Lid of the power connector housing on a servo motor. Heights are from the housing's foot, x from its middle.

- The housing's joint face slopes at 42°, falling toward +x, and is 19 mm high at x = 0. It is 36 mm wide, and meets the housing's flat top at 47 mm
- Two M3 threads in the joint face, 5 mm up the slope from x = 0 and 15 mm either side of the middle
- A flat rubber gasket, 2 mm thick, works at 1.6 mm. Outline 55.9 x 29, opening 49.5 x 20; along the slope it reaches from 37.7 mm above x = 0 to 18.2 below. A round notch of 3.4 mm diameter in each long edge clears the screw there
- Under the lid, leads of 3.2 mm bend at 13 mm radius and rise up to 11 mm off the joint
- The lid is earthed only through the housing
- Nothing above 60 mm
- IP65, 3,000 a year

The lid must conduct, seal and take knocks, and its hollow shape suits a die: A380, die cast, with the joint face and gasket recess milled.

The seal shouldn't depend on how hard somebody turns two M3 screws. The gasket lies in a recess 1.6 mm deep, and the metal rim round it stops on the housing. That fixes the squeeze at 0.4 mm, a fifth of the thickness. The same bare rim carries the earth. The recess has 0.2 mm of play round the gasket.

The roof continues the housing's top at 47 mm and drops to an upright side, with the corner between them cut off. That puts it about 26 mm off the joint, so the bending leads have ample room. It is 2.5 mm thick, but thins to 1.45 mm in a narrow strip over the upper edge of the gasket recess, and the upright side thins to 1.26 mm over the lower edge, both right beside the rim that rests on the housing. At the lower edge that rim is only 1.1 mm wide.

The foot of the lid is a 4.5 mm flange. Round scallops of 3.1 mm radius cut into the dome let the 5.5 mm screw heads and a key down to it. The dome's flanks have 5° of draft outside and 1.5° inside.

The part in FreeCAD (millimetres):

```python
"""Connector lid, drawn on the joint face: z = 0 on that face and square to it, x down its slope from the housing's x = 0."""

import math
import FreeCAD as App
import Part
from FreeCAD import Vector

DRAFT = 1.5
CORE_DRAFT = 3
CAST_R = 1
CLEARANCE = {2.5: 2.9, 3: 3.4, 4: 4.5, 5: 5.5, 6: 6.6}
GASKET_GAP = 1.6
BOX_W = 36
BOX_H = 47
JOINT_Z, JOINT_SLOPE = 19, 42
LID_LOW, LID_HIGH, LID_T, LID_W, LID_DRAFT, LID_R = 19.5, 40.5, 4.5, 29, 5, 2
LID_SIDE, LID_CHAMFER = 16, 8
LID_SCREW_U, LID_SCREW_Y, SCALLOP_R = -5, 15, 3.1
LID_WALL = 2.5
WINDOW = (-34.5, 15, 20, 2)  # the opening of lid and gasket: upper end, lower end, width, corner radius
GASKET, GASKET_PLAY = (-37.7, 18.2, 29, 3), 0.2  # its outside; the lid's rim round it stops on the body, metal on metal
JOINT = App.Placement(Vector(0, 0, JOINT_Z), App.Rotation(Vector(0, 1, 0), JOINT_SLOPE))  # the slanted face that the lid lies on


def lean(height, angle=DRAFT):
    return height * math.tan(math.radians(angle))


def outline(corners):
    """A closed wire through corners (point, fillet radius)."""
    bends = []
    for i, (corner, radius) in enumerate(corners):
        back = (corners[i - 1][0] - corner).normalize()
        ahead = (corners[(i + 1) % len(corners)][0] - corner).normalize()
        half = back.getAngle(ahead) / 2
        reach = radius / math.tan(half)
        middle = corner + (back + ahead).normalize() * (radius / math.sin(half) - radius)
        bends.append((corner + back * reach, middle, corner + ahead * reach))
    edges = []
    for i, (first, middle, last) in enumerate(bends):
        edges.append(Part.LineSegment(bends[i - 1][2], first).toShape())
        if corners[i][1]:
            edges.append(Part.Arc(first, middle, last).toShape())
    return Part.Wire(edges)


LID_SCREWS = [(LID_SCREW_U, LID_SCREW_Y), (LID_SCREW_U, -LID_SCREW_Y)]


def roof(inset):
    """A prism on the lid's side view in its own frame: level with the body on top, upright at the side, the corner between them cut."""
    top, side, cut = BOX_H - inset, LID_SIDE - inset, LID_CHAMFER - 0.6 * inset
    start, end = (JOINT.inverse().multVec(Vector(x, 0, z)) for x, z in ((side - cut, top), (side, top - cut)))
    slope = lean(1, JOINT_SLOPE)
    corners = [(start.x - start.z / slope, 0, 0), (end.x + end.z * slope, 0, 0), (end.x, end.z, 2 * LID_R), (start.x, start.z, 2 * LID_R)]
    section = outline([(Vector(u, -BOX_W, v), radius) for u, v, radius in corners])
    return Part.Face(section).extrude(Vector(0, 2 * BOX_W, 0))


def lid_plan(high, low, width, radius, margin=0, z=0):
    half = width / 2 + margin
    corners = ((high - margin, -half), (low + margin, -half), (low + margin, half), (high - margin, half))
    return outline([(Vector(u, v, z), radius + margin) for u, v in corners])


def drafted(sizes, height, angle):
    """A prism on a lid plan from z = 0 up, narrowing by the draft angle on the way."""
    return Part.makeLoft([lid_plan(*sizes), lid_plan(*sizes, -lean(height, angle), height)], True, True)


def is_sharp(part, edge):
    point = edge.valueAt((edge.FirstParameter + edge.LastParameter) / 2)
    first, second = (
        face.normalAt(*face.Surface.parameter(point))
        for face in part.Faces
        if any(edge.isSame(other) for other in face.Edges)
    )
    return first.cross(second).Length > math.sin(math.radians(5))


def hood(inset, sizes, angle, radius):
    """The lid's dome, or the room in it: the side view cut to a drafted plan, its edges rounded."""
    dome = roof(inset).common(drafted(sizes, BOX_W, angle))
    return dome.makeFillet(radius, [edge for edge in dome.Edges if edge.CenterOfMass.z > 0.1 and is_sharp(dome, edge)])


def connector_lid_casting():
    room = hood(LID_WALL, WINDOW, DRAFT, CAST_R)
    # the ends of the dome's plan lie well outside the lid
    dome = hood(0, (-2 * LID_HIGH, 2 * LID_LOW, LID_W, 2 * LID_R), LID_DRAFT, LID_R)
    flange = roof(0).common(Part.makeBox(4 * LID_HIGH, 4 * BOX_W, LID_T, Vector(-2 * LID_HIGH, -2 * BOX_W, 0)))
    casting = flange.fuse(dome).removeSplitter()
    casting = casting.common(drafted((-LID_HIGH, LID_LOW, BOX_W, LID_R), BOX_W, CORE_DRAFT))
    casting = casting.cut(room)
    for u, y in LID_SCREWS:
        casting = casting.cut(Part.makeCone(SCALLOP_R, SCALLOP_R + lean(BOX_H, 1), BOX_H, Vector(u, y, LID_T)))
    return casting.removeSplitter()


casting, recess = connector_lid_casting(), Part.Face(lid_plan(*GASKET, GASKET_PLAY))
lid = casting.cut(recess.extrude(Vector(0, 0, GASKET_GAP)))
for u, y in LID_SCREWS:
    lid = lid.cut(Part.makeCylinder(CLEARANCE[3] / 2, LID_T + 2, Vector(u, y, -1)))

result = lid.removeSplitter()
Part.show(result)
```
